Please design the front wall of the trolley's nose. Heights are from the floor, widths from the centreline, depths back from the wall's front face.

The 3 mm nose floor has its underside at 141 and stops 3 behind the face. Corner caps begin at 283 each side; the side skirts' top flanges begin 47 back. The deck cover lies on top at 296, held by M6 screws 202 each side and 30 back. A 16 mm plug in the cover pokes down 61 to the right, seen from the front, and 28 back.

A control recess, 336 wide and reaching up to 244, opens through the wall from the nose floor. A guard bar stands off the front on two pads 196 each side, 260 up. A thin strip behind that bar, 258 wide and 30 high, takes M3 screws from inside at its mid-height, 110 each side, 263 up.

Expect knocks and hosing. We need 100 a year.

A wall with a ledge for the deck cover is one sheet with one bend: 3 mm S235, laser-cut, folded and welded to its neighbours. It is 566 mm wide and fills the space between the caps. The face runs from 141 to 296 mm, and the ledge goes back 47 mm to meet the skirts' flanges.

The recess is cut right down to the lower edge, since the nose floor closes it there. That leaves a band 52 mm high over the opening, which the folded ledge stiffens.

Three millimetres hold only three turns of an M6 thread, too few for a cover that is often removed. The ledge therefore gets 8.7 mm holes for self-clinching nuts, drilled in a jig. A 22 mm hole clears the cover's plug, and two 3.4 mm holes pass the strip's screws. The band gets no other hole. A 32 mm one on the centreline, 268 mm up, would serve nothing: the strip would cover all but its top 6 mm, and only 8 mm of the band would be left beneath it.

The part in CadQuery (millimetres):

```python
"""Front panel. z is measured from the floor and y from the trolley's middle; the front face is at y = 1110 and looks toward +y, so right, seen from the front, is -x."""

import cadquery as cq

T = 3
HALF_W = 330
FACE_Y = 1110
DECK_Z = 296
NOSE_Z = 141
CAP = 47
SIDE_END, PANEL_HALF = FACE_Y - CAP, HALF_W - CAP
RECESS_HALF = 168
RECESS_TOP = 244
STRIP_Z, STRIP_SCREWS = 263, [(-110, 0), (110, 0)]  # the strip behind the bar is screwed from inside
COVER_SCREWS = [(sx * 202, sy * 1080) for sx in (-1, 1) for sy in (-1, 1)]
PLUG = (61, -1082)
CLINCH_6 = 8.7


def end_panel():
    deck = cq.Workplane("XY", origin=(0, 0, DECK_Z))
    clinch_holes = (
        deck.pushPoints([p for p in COVER_SCREWS if p[1] > 0])
        .circle(CLINCH_6 / 2)
        .extrude(-T)
    )
    plug_hole = deck.center(-PLUG[0], -PLUG[1]).circle(22 / 2).extrude(-T)
    return (
        cq.Workplane("YZ")
        .moveTo(FACE_Y, NOSE_Z)
        .lineTo(FACE_Y, DECK_Z - 2 * T)
        .tangentArcPoint((FACE_Y - 2 * T, DECK_Z), relative=False)
        .lineTo(SIDE_END, DECK_Z)
        .lineTo(SIDE_END, DECK_Z - T)
        .lineTo(FACE_Y - 2 * T, DECK_Z - T)
        .tangentArcPoint((FACE_Y - T, DECK_Z - 2 * T), relative=False)
        .lineTo(FACE_Y - T, NOSE_Z)
        .close()
        .extrude(PANEL_HALF, both=True)
        .cut(clinch_holes)
        .cut(plug_hole)
    )


recess = cq.Workplane("XY", origin=(0, FACE_Y, 0)).box(
    2 * RECESS_HALF, 4 * T, RECESS_TOP, centered=(True, True, False)
)
strip_holes = (
    cq.Workplane("XZ", origin=(0, FACE_Y, 0))
    .pushPoints([(x, STRIP_Z) for x, _ in STRIP_SCREWS])
    .circle(3.4 / 2)
    .extrude(T)
)

result = end_panel().cut(recess).cut(strip_holes)
```
